A pool robot's filter basket is lifted out of a deep well by two grips, one on each side wall. Each is fixed to two bosses on the wall, with pilot holes for 2.9 mm screws.

Take the front hole as the origin, on the bosses' end face. The rear hole lies 66 mm back and 19.5 mm up. The robot's deck slopes parallel to the line through the holes, 27 mm above them measured upright, and the fingers need something to hold above it. The closed lid leaves 17 mm over the deck, and the well's side leaves 6.5 mm outward from the bosses. Basket, debris and the water still in it can weigh 60 N, shared by the two grips. They are wet whenever they are used. 40,000 a year.

Only 6.5 mm is free beside the basket, so the grip is a flat frame 3 mm thick, moulded in PP in a plain two-plate tool. Being flat and symmetrical through its thickness, the same piece fits both sides.

Two upright legs, 9 mm wide, start at the screws and rise to 14 mm above the deck, which leaves 3 mm under the lid. A top bar joins them and follows the deck's slope. A second bar, 7.5 mm under deck level, ties the legs together so they don't splay.

Between the bars is an opening 58 mm long and 16 mm high, or 15.3 mm square to the slope, where fingertips catch the top bar. An adult's fingertip can be 15 mm thick: with the second bar 6 mm higher the opening would be 10 mm high, and only the very end would go in, a poor hold on 30 N with wet hands. The basket's rim, 5 mm under the deck, leaves a level finger 13 mm under the top bar, and the soft pad of the thickest gives the other 2 mm. The top bar is 5.5 mm deep measured upright, and 5.3 mm square to its slope. With 30 N spread along it, 30 × 58 / 8 = 218 N mm, or about 16 MPa, roughly half of what PP yields at. All corners are rounded to 2.5 mm.

The model, in OpenSCAD:

```openscad
// Basket rail. X and Y are the side view: X runs back, Y up, from the robot's own origin.
// The front hole is at (-57, 225.1), and Z = 0 is the face that lies on the left wall's bosses; on the right wall it is Z = 3.

$fn = 96;

SMALL_CLEAR_D = 3.2;
DECK_Z = 269;
DECK_SLOPE = 16.5;
RAIL_THICK = 3;
RAIL_LEGS = [-57, 9];
RAIL_TOP = 14;  // heights over the deck
RAIL_SCREW = -27;
RAIL_FILLET = 2.5;
eps = 0.01;

front = RAIL_LEGS[0];
rear = RAIL_LEGS[1];

function at(y, off) = [y, DECK_Z + y * tan(DECK_SLOPE) + off];

// Upright sides, with the low and high edges along the deck's slope.
module band(y0, y1, low, high) {
    polygon([at(y0, low), at(y1, low), at(y1, high), at(y0, high)]);
}

// Rounds every corner, outer and inner.
module fillet(r) {
    offset(r = -r) offset(delta = r)
        offset(r = r) offset(delta = -r)
            children();
}

module frame() {
    fillet(RAIL_FILLET)
        difference() {
            band(front - 5, rear + 5, RAIL_SCREW - 6, RAIL_TOP);
            band(front + 4, rear - 4, RAIL_SCREW - 7, -13);
            band(front + 4, rear - 4, -7.5, RAIL_TOP - 5.5);  // the upper opening takes the fingertips
        }
}

difference() {
    linear_extrude(height = RAIL_THICK)
        frame();
    for (y = RAIL_LEGS)
        translate(concat(at(y, RAIL_SCREW), -eps))
            cylinder(d = SMALL_CLEAR_D, h = RAIL_THICK + 2 * eps);
}
```
